In each half of a pool robot a pump hangs from the roof and a drive unit from an end wall, with a cloth filter bag wrapped round them from below. The screen keeps the bag off them. We need 4,000 a year.

Datum: pump axis, and the roof posts' lower ends as zero, measuring down.

- Posts: 110 mm each way across the robot, 68 mm each way along travel, for 3.5 mm tapping screws.
- Roof ribs: nine a side at 32 mm pitch, level with the posts, each with a tooth 11 mm down whose outer face is about 54.8 mm from the middle.
- Inside: pump head, 100 mm across, at 24 to 32 mm; drive unit's foot, radius 46.5, centred at 114.
- Outside: bag cloth at radius 62, centred at 110, its sides upright from there to 24, where they fold outward under the flanges with their top at 14; bag ends 140 mm from the pump axis.

4.2 litres a second pass through. A clogged bag presses inward with 0.1 bar.

The inward pressure decides the shape: a trough of 54 mm radius, 274 mm long, hung by two flanges. I mould it in glass-filled polypropylene for stiffness in water.

The skin is only 2 mm, so nine hoops, 4 mm wide at the bottom and 5 mm high, run round the outside at 32 mm pitch, each in line with a roof rib. The ribs' teeth stop the sides from folding in. Each hoop takes 0.01 x 32 = 0.32 N/mm. The trough gives under the sides, so I take both as one frame, held at the teeth: straight sides about 105 mm long on a half ring of 57 mm radius. Each tooth then pushes back with about 20 N, and the side bends most some 62 mm below it, with 20²/(2 x 0.32) = 625 N mm. Draft narrows the hoop to 2.8 mm there, and with 2.8 x 7²/6 = 23 mm³ the stress is about 27 MPa, well under the 70 MPa or so at which this material breaks.

Between the hoops are 288 windows, 11 mm square with 3 mm corners. Their open area is about 325 cm², so the water passes at 0.13 m/s.

The sides lean out by 2 mm so that the core draws from the trough, and two mould halves opening along travel form the hoops and windows. The hoops reach radius 60 at the bottom, leaving the bag 2 mm; near the top of the leaning sides that shrinks to about 0.4 mm.

CAD program (FreeCAD, mm):

```python
"""Filter screen. X across the robot, Y up, Z along travel. The pump axis is at X = Z = 0, the posts' lower ends are at Y = 224. The hoops carry a clogged bag against the pump's full head."""

import math
import FreeCAD as App
import Part
from FreeCAD import Vector

FINE = 0.6
ROOT_R = 0.8
CLEAR = {3: 3.4, 3.5: 4, 4: 4.5, 4.2: 4.8, 5: 5.5, 6: 6.6}  # clearance holes
ROOF_Z = 240
TROUGH_Z, SCREEN_R, SCREEN_T, SCREEN_W, SCREEN_TOP, SCREEN_EDGE = 114, 54, 2, 274, 224, 76
SCREEN_SCREW, SCREEN_LEAN, SCREEN_BEND, SCREEN_RIBS, SCREEN_RIB = (110, 68), 2, 5, 9, (4, 5)
MESH, MESH_R, MESH_PITCH, MESH_COLUMNS, MESH_ROWS, MESH_Z = 11, 3, 16, 16, 9, 146


def tan(degrees):
    return math.tan(math.radians(degrees))


def spaced(count, pitch):
    return [(k - (count - 1) / 2) * pitch for k in range(count)]


def both(x, y):
    return [(x, y), (-x, y)]


def corners(x, y):
    return both(x, y) + both(x, -y)


def right(heading):
    return Vector(math.sin(heading), -math.cos(heading), 0)


def runs(circles):
    """The straights (heading, start, end) of a band that is led round circles (x, y, r); r > 0 turns left."""
    out = []
    for (x0, y0, r0), (x1, y1, r1) in zip(circles, circles[1:]):
        heading = math.atan2(y1 - y0, x1 - x0) - math.asin((r1 - r0) / math.hypot(x1 - x0, y1 - y0))
        out.append((heading, Vector(x0, y0, 0) + right(heading) * r0, Vector(x1, y1, 0) + right(heading) * r1))
    return out


def turn_of(before, after, r):
    return math.copysign((after - before) * math.copysign(1, r) % math.tau, r)


def course(circles, aside=0.0):
    """That band's line, moved aside to its right."""
    straights, edges = runs(circles), []
    for k, (heading, start, end) in enumerate(straights):
        edges.append(Part.makeLine(start + right(heading) * aside, end + right(heading) * aside))
        if k + 1 < len(straights):
            x, y, r = circles[k + 1]
            turn = turn_of(heading, straights[k + 1][0], r)
            points = [Vector(x, y, 0) + right(heading + turn * f) * (r + aside) for f in (0, 0.5, 1)]
            edges.append(Part.Arc(*points).toShape())
    return edges


def mirrored(circles):
    return circles + [(-x, y, r) for x, y, r in circles[::-1] if x]


SCREEN_SIDE = SCREEN_R + SCREEN_LEAN
FLANGE_ENDS = [(y, SCREEN_TOP - SCREEN_T / 2 + (y - SCREEN_SCREW[1]) * tan(FINE)) for y in (SCREEN_EDGE, SCREEN_SIDE + SCREEN_BEND)]
SCREEN_PATH = mirrored([(*FLANGE_ENDS[0], 0), (FLANGE_ENDS[1][0], FLANGE_ENDS[1][1] - SCREEN_BEND, SCREEN_BEND), (0, TROUGH_Z, -SCREEN_R)])


def symmetric(half):
    return half + [(-x, y) for x, y in half[::-1] if x]


def strip(circles, thickness):
    """The section of a sheet that follows an open path."""
    left, other = course(circles, -thickness / 2), course(circles, thickness / 2)
    ends = [Part.makeLine(left[k].Vertexes[k].Point, other[k].Vertexes[k].Point) for k in (0, -1)]
    return Part.Face(Part.Wire(Part.sortEdges(left + other + ends)[0]))


ACROSS = App.Rotation(Vector(0, 1, 0), 90)


def sheet_across(circles, thickness):
    """That section extruded over the screen's whole width."""
    section = strip(circles, thickness).translated(Vector(0, 0, -SCREEN_W / 2))
    solid = section.extrude(Vector(0, 0, SCREEN_W))
    return solid.transformed(App.Placement(Vector(0, 0, 0), ACROSS).toMatrix())


def drafted_band(width, at=0):
    """A band across the screen's parting plane that narrows toward both flanges."""
    half = SCREEN_EDGE + 1
    tip = width / 2 - half * tan(FINE)
    points = [Vector(at + x, 0, z) for x, z in symmetric([(tip, -half), (width / 2, 0), (tip, half)])]
    return Part.Face(Part.makePolygon(points + points[:1])).extrude(Vector(0, ROOF_Z, 0))


thick, deep = SCREEN_RIB
out = (SCREEN_T + deep) / 2 - 0.1
hoop = mirrored([(SCREEN_SIDE + out, SCREEN_TOP - SCREEN_T + 0.1, 0), (0, TROUGH_Z, -SCREEN_R - out)])
hoop_solid = sheet_across(hoop, deep + 0.2)
ribs = [hoop_solid.common(drafted_band(thick, x)) for x in spaced(SCREEN_RIBS, 2 * MESH_PITCH)]
sheet = sheet_across(SCREEN_PATH, SCREEN_T)
screen = sheet.multiFuse(ribs)


def inside_corner(edge):
    """Whether the edge is one where a rib meets the sheet."""
    middle = Part.Vertex(edge.valueAt((edge.FirstParameter + edge.LastParameter) / 2))
    return middle.distToShape(sheet)[0] < 1e-3 and any(middle.distToShape(rib)[0] < 1e-3 for rib in ribs)


screen = screen.makeFillet(ROOT_R, [e for e in screen.Edges if inside_corner(e)])
screen = screen.common(drafted_band(SCREEN_W))

opening = Part.makeBox(MESH, MESH, 2 * SCREEN_EDGE, Vector(-MESH / 2, -MESH / 2, -SCREEN_EDGE))
opening = opening.makeFillet(MESH_R, [e for e in opening.Edges if e.Length > MESH + 1])
openings = [opening.translated(Vector(x, MESH_Z + y, 0)) for x in spaced(MESH_COLUMNS, MESH_PITCH) for y in spaced(MESH_ROWS, MESH_PITCH)]
screen = screen.cut(Part.makeCompound(openings))

screen_holes = [
    Part.makeCylinder(CLEAR[3.5] / 2, SCREEN_T + 2, Vector(x, SCREEN_TOP - SCREEN_T - 1, z), Vector(0, 1, 0))
    for x, z in corners(*SCREEN_SCREW)
]
screen = screen.cut(Part.makeCompound(screen_holes))

result = screen
Part.show(result)
```
